Please design the chassis of a benchtop centrifuge, 3,000 a year. Datum: rotor axis and top of the chassis floor; x right, y rearwards, mm.

- Motor, Ø100, 6 kg with rotor, reaching 18 below the floor. It sways on three soft mounts, Ø15 with M4 studs, at radius 65 (90°, 210°, 330°).
- Steel guard ring, radius 150 to 152, its legs on the floor at 45° to the axes.
- M4 screws clamp base, chassis and housing at (±136, ±102). The lock frame's are at (±70, −194).
- Main board: M3 at (±79, −82) and (±79, −174). Brake resistor: M3 at (−40, 103.5) and (0, 124.5).
- Rear face at y = 159.5. M4 for the housing at x ±90, 151 up, and for the hinge brackets at x ±132, 106 and 132 up. Snap-in mains inlet, 47 × 28, at x 70, 30 up.
- Cooling air, 9 L/s, enters mostly at the rear.
- Protective earth: a clinched M4 stud at (75, 92).
- The lid lock's emergency release cord passes through the floor at (−133, −178), in a grommet for a 10 mm hole.
- Cables are tied to the floor at (±105, 60), (±105, −30) and (−86, −20).

Room: 313 wide, 162 high in the housing; 305 wide in the base's recess, to y = −210.5, with 25 mm corners cut off.

Motor, guard ring, lid hinge and lock all need one common reference, so I fold floor and rear wall from a single sheet. It is 2 mm DC01, laser cut, bent once and powder coated. The earth stud and the floor round its foot are masked, because powder there would insulate the earth wires' lugs from the sheet.

The motor's hole is 112 mm. That leaves 6 mm all round for its sway, and still 1.5 mm of floor inside each 15 mm mount.

The floor is 304 mm wide to drop into the base's recess, with its front corners cut to match. The wall widens to 312 mm to close the housing's back. It does so only from 4 mm above the floor, clear of the bend with its 2 mm inner radius.

The wall has 26 slots of 50 × 4 mm, 5,100 mm² together. Even if all the air came this way, it would pass at 0.009 / 0.0051 = 1.8 m/s. Slots 4 mm wide keep fingers out.

A 2 mm sheet holds fewer than three turns of an M4 thread. Screw holes therefore either let a screw through or take clinched nuts and standoffs.

The model, in CadQuery:

```python
"""Chassis. Floor and rear wall. z = 0 is the bench; the top of the floor, the brief's datum, lies at z = 42 (BASE_TOP)."""

import math
import cadquery as cq

REAR = 161
BASE_TOP = 42
DECK = 206
TOWERS = [(x, y) for x in (-136, 136) for y in (-102, 102)]
PLUG_AT = (-133, -178)
CORD_HOLE = 10
PLATE_T = 2
HOUSING_T = 1.5
HOUSING_HALF = 158
CHASSIS_HALF, CHASSIS_FRONT, MOTOR_HOLE_D = 152, -210, 112
WALL_Y = REAR - HOUSING_T  # outer face of the rear wall
LAP_SCREWS = [(x, 193) for x in (-90, 90)]
BRACKET_SCREWS = [(132, z) for z in (148, 174)]
FRAME_SCREWS = [(x, -194) for x in (-70, 70)]
VENT_W, VENT_H, VENT_PITCH = 4, 50, 12
INLET_AT = (70, 72)
INLET_CUT = (47, 28)
EARTH_AT = (75, 92)
FLOOR_TIES = [*[(x, y) for x in (105, -105) for y in (60, -30)], (-86, -20)]
M4_CLEAR = 4.5
M3_CLINCH = 4.2
M4_CLINCH = 5.4
MOUNT_R = 65
MOUNTS = [(MOUNT_R * math.cos(math.radians(a)), MOUNT_R * math.sin(math.radians(a))) for a in (90, 210, 330)]
MAIN_AT = (0, -128)
MAIN_SCREWS = [(x, y) for x in (-79, 79) for y in (-46, 46)]
RESISTOR_AT = (-20, 114)
RESISTOR_SCREWS = [(-20, -10.5), (20, 10.5)]


def facing(y):
    """The plane at y that faces the user, drawn in x and z."""
    return cq.Workplane("XZ", origin=(0, y, 0))


def bore(plane, places, d, depth):
    """Round holes from a plane, along its normal."""
    return plane.pushPoints(places).circle(d / 2).extrude(depth)


def beside(at, places):
    return [(at[0] + a, at[1] + b) for a, b in places]


def chassis_plan():
    h, front = CHASSIS_HALF, CHASSIS_FRONT
    return (
        cq.Workplane("XY")
        .polyline([(-h, REAR + 5), (-h, front + 25), (-h + 25, front), (h - 25, front), (h, front + 25), (h, REAR + 5)])
        .close()
        .extrude(DECK)
        .edges("|Z").edges("not >Y")
        .fillet(5)
    )


floor, top = BASE_TOP - PLATE_T, DECK - HOUSING_T - 2
bend = 2 * PLATE_T  # outer radius; the inner one is PLATE_T

# floor and rear wall, folded from one sheet
chassis = (
    cq.Workplane("YZ")
    .moveTo(CHASSIS_FRONT, floor)
    .lineTo(WALL_Y - bend, floor)
    .tangentArcPoint((bend, bend))
    .lineTo(WALL_Y, top)
    .lineTo(WALL_Y - PLATE_T, top)
    .lineTo(WALL_Y - PLATE_T, floor + bend)
    .tangentArcPoint((-PLATE_T, -PLATE_T))
    .lineTo(CHASSIS_FRONT, floor + PLATE_T)
    .close()
    .extrude(CHASSIS_HALF, both=True)
    .intersect(chassis_plan())
)

# the wall is wider than the floor
wall_h = top - BASE_TOP - 2 * PLATE_T
chassis = chassis.union(
    facing(WALL_Y)
    .center(0, top - wall_h / 2)
    .rect(2 * (HOUSING_HALF - HOUSING_T) - 1, wall_h)
    .extrude(PLATE_T)
    .edges("|Y")
    .fillet(2)
)

# openings in the rear wall
vents = [(-40 + VENT_PITCH * i, z) for z in (85, 150) for i in range(-6, 7)]
chassis = (
    chassis
    .cut(facing(WALL_Y).pushPoints(vents).slot2D(VENT_H, VENT_W, 90).extrude(PLATE_T))
    .cut(facing(WALL_Y).center(*INLET_AT).rect(*INLET_CUT).extrude(PLATE_T).edges("|Y").fillet(1))
    .cut(bore(facing(WALL_Y), LAP_SCREWS, M4_CLINCH, PLATE_T))
    .cut(bore(facing(WALL_Y), [(side * x, z) for x, z in BRACKET_SCREWS for side in (-1, 1)], M4_CLEAR, PLATE_T))
)

# holes in the floor
for places, d in (([(0, 0)], MOTOR_HOLE_D), ([PLUG_AT], CORD_HOLE), (MOUNTS + TOWERS + FRAME_SCREWS, M4_CLEAR), ([EARTH_AT], 4),
                  (beside(MAIN_AT, MAIN_SCREWS) + beside(RESISTOR_AT, RESISTOR_SCREWS), M3_CLINCH)):
    chassis = chassis.cut(bore(cq.Workplane("XY", origin=(0, 0, floor)), places, d, PLATE_T))

# Two slots leave a bar, round which a cable tie goes.
tie_slots = [(x + side * 3.5, y) for x, y in FLOOR_TIES for side in (-1, 1)]
chassis = chassis.cut(
    cq.Workplane("XY", origin=(0, 0, floor)).pushPoints(tie_slots).slot2D(7, 3, 90).extrude(PLATE_T)
)

result = chassis
```
